- Joins a feed tube to the plastic hood over a spinning spray disc. 8,000 a year.
- Datum: the point on the inlet's axis in the plane of its shoulder, 20.5 mm out from the spray disc's upright axis. The inlet's axis points outward and 25° above the horizontal.
- Hood: its outer face is upright, and crosses the inlet's axis 2.9 mm inward of the datum. From there a 7.0 mm hole on that axis leads to a ring channel. The channel's outer wall is 26.9 mm across, and crosses the axis 7.8 mm inward of the datum. The inlet sits in the hole for good and must not reach into the channel.
- Feed tube: stainless, 6 mm outside and 4 mm inside. It comes straight down and crosses the inlet's axis 12.7 mm out from the datum. It ends 1.5 mm above the axis, and is glued in.
- Flow 2.8 L/min at about 0.5 bar, with no narrower place than the tube.
- Farm chemicals; the hood is taken off for cleaning.

Two passages meet at an odd angle in a very small part. Turned from 303 bar, it needs one straight bore and one cross hole drilled in a jig. 303 cuts well and stands the liquids.

The spigot is 7.1 mm across, 0.1 over its hole, for the press fit. It is 6.0 mm long, so on its axis it stops 1.8 mm short of the channel. But its end is slanted to the channel's wall, and the upper edge stops only 0.3 mm behind the wall. At 6.5 mm that edge would reach 0.1 mm into the channel.

Behind the spigot the body steps up to 10 mm. This shoulder should set the depth, but on the hood's upright face it meets nothing: that face lies 0.6 mm inward of its upper edge and 5.2 mm inward of its lower one, and the hole grips the spigot all round over only 0.7 mm. So the hood's designer is asked for a flat face at the datum, square to the inlet's axis and at least 10 mm across. On it the shoulder seats, and the spigot is gripped over 5.2 mm. Until the hood has that face, nothing sets the depth.

The bore is 4.5 mm, wider than the tube's 4, so it does not choke the flow. It is drilled from the spigot and stops inside the 24 mm body, so the outer end needs no plug. The tube's seat is 6.1 mm and leaves nearly 2 mm of wall on each side. The surface is blackened.

The part in build123d (millimetres):

```python
"""Liquid inlet. The origin is the datum; z runs outward along the inlet's axis, and x points to its upper side."""

import math
from build123d import *

UP, DOWN = Vector(0, 0, 1), Vector(0, 0, -1)
AHEAD = Vector(0, 1, 0)
INLET_X = 32
INLET_D = 10
INLET_LENGTH = 24
INLET_SLANT = 25
FEED_D = 6
INLET_SPIGOT, INLET_BORE, INLET_SEAT = (7, 6), 4.5, 8.3  # the spigot's upper edge ends 0.3 short of the hood's channel
HOOD_NECK_R = 13
GALLERY_Z = -277.5


def slope(degrees):
    return math.tan(math.radians(degrees))


def anticlockwise(points):
    area = sum(a[0] * b[1] - b[0] * a[1] for a, b in zip(points, [*points[1:], points[0]]))
    return list(points) if area > 0 else list(points)[::-1]


def rounded(points, r=0.0, closed=True):
    """Lines and arcs through corners (x, y) or (x, y, radius)."""
    spots, count, runs = [Vector(p[0], p[1]) for p in points], len(points), []
    for k, p in enumerate(points):
        radius = (p[2] if len(p) > 2 else r) if closed or 0 < k < count - 1 else 0
        here = spots[k]
        back, on = (spots[k - 1] - here).normalized(), (spots[(k + 1) % count] - here).normalized()
        half = math.radians(back.get_angle(on)) / 2
        if radius <= 0 or half > 1.569:
            runs.append([here])
            continue
        leg, rise = radius / math.tan(half), radius / math.sin(half) - radius
        runs.append([here + back * leg, here + (back + on).normalized() * rise, here + on * leg])
    edges = []
    for k, run in enumerate(runs):
        if len(run) == 3:
            edges.append(Edge.make_three_point_arc(*run))
        if (closed or k < count - 1) and (runs[(k + 1) % count][0] - run[-1]).length > 1e-5:
            edges.append(Edge.make_line(run[-1], runs[(k + 1) % count][0]))
    return Wire(edges)


def outline(points, r=0.0, on=Plane.XY):
    return Face(rounded(anticlockwise(points), r)).moved(on.location)


def section(points, r=0.0, on=Plane.XY):
    """A sketch of (radius, height) beside the z axis of a plane."""
    return outline(points, r, Plane.XZ).moved(on.location)


def turned(points, r=0.0, on=Plane.XY, mode=Mode.ADD):
    revolve(section(points, r, on), Axis(on.origin, on.z_dir), mode=mode)


def hole(at, along, d, through, **more):
    """A drilled hole that has its full diameter over the given length."""
    return dict(at=Vector(at), along=Vector(along).normalized(), d=d, depth=round(through + 0.3 * d + 0.5, 1), **more)


def drill(holes):
    """Cuts holes, each with the drill's point, its thread at the major diameter, and its countersink."""
    cutters = []
    for h in holes:
        r, depth = h.get("ream", h["d"]) / 2, h["depth"]
        mouth, sunk = h.get("tap", 2 * r) / 2, h.get("countersink", 0) / 2
        points = [(0, -0.5), *([(sunk + 0.5, -0.5), (mouth, sunk - mouth)] if sunk else [(mouth, -0.5)])]
        if "tap" in h:
            points += [(mouth, h["tap_depth"]), (r, h["tap_depth"])]
        points += [(r, depth - 0.6 * r), (0, depth)]
        cutters.append(Solid.revolve(section(points), 360, Axis.Z).moved(Plane(h["at"], z_dir=h["along"]).location))
    add(cutters, mode=Mode.SUBTRACT)


INLET_WAY = Vector(1, 0, slope(INLET_SLANT)).normalized()
INLET = Plane(Vector(HOOD_NECK_R, 0, GALLERY_Z) + INLET_WAY * INLET_SEAT, INLET_WAY.cross(AHEAD), INLET_WAY)
FEED_END = GALLERY_Z + (INLET_X - HOOD_NECK_R) * slope(INLET_SLANT) + 1.5


def inlet_profile():
    r, spigot, length = INLET_D / 2, INLET_SPIGOT[0] / 2 + 0.05, INLET_SPIGOT[1]
    return [(0, -length), (spigot - 0.5, -length), (spigot, 0.8 - length), (spigot, 0), (r, 0), (r, INLET_LENGTH - 0.8), (r - 0.8, INLET_LENGTH), (0, INLET_LENGTH)]


def inlet_holes():
    """The bore along it, and the feed tube's seat, which crosses the bore."""
    above, down = INLET.to_local_coords(Vector(INLET_X, 0, FEED_END + 5.5)), INLET.to_local_coords(INLET.origin + DOWN)
    return hole((0, 0, -INLET_SPIGOT[1]), UP, INLET_BORE, 21), hole(above, down, FEED_D + 0.1, 8)


with BuildPart() as inlet:
    turned(inlet_profile())
    drill(inlet_holes())

result = inlet.part
```
